Cables on a robot have to be held clear of the castings they pass. Four of these parts carry a bracket with its underside 56 mm above the turret's deck, and a fifth holds a cable clip 56 mm off the elbow's housing. Each is clamped by an M6 screw that runs through it into the casting and pulls with up to 15 kN; the cables add only light side forces. On the deck they stand in a rectangle 18 × 38 mm, and the nearest has its centre 78.8 mm from the middle of a round flange 138 mm across. The place is dry and indoors. With five to a robot, 1,500 are needed a year.

The job is a plain spacer, so the only real choice is the diameter. At 16 mm, neighbours 18 mm apart keep 2 mm between them, and the nearest post clears the round flange by 1.8 mm. A much thicker post would touch one or the other.

It is also enough for the screw. With a 6.6 mm hole and 0.5 mm chamfers outside, each end bears on 142 mm², so 15 kN presses with about 105 MPa. That is well within what 6061-T6 takes.

I turn it from aluminium bar, which cuts quickly and needs no coating indoors. The length is 56 mm, faced square at both ends so that the four posts carry the bracket evenly. The hole is drilled right through, and the screw does the fastening, so the post needs no thread of its own.

The part in CadQuery (millimetres):

```python
"""Post."""

import cadquery as cq

CLEAR = {3: 3.4, 4: 4.5, 5: 5.5, 6: 6.6, 8: 9, 10: 11, 12: 13.5, 16: 17.5}

POST_HIGH = 56

result = (
    cq.Workplane("XY")
    .circle(16 / 2)
    .extrude(POST_HIGH)
    .faces("<Z or >Z")
    .edges()
    .chamfer(0.5)
    .faces(">Z")
    .workplane()
    .hole(CLEAR[6])
)
```
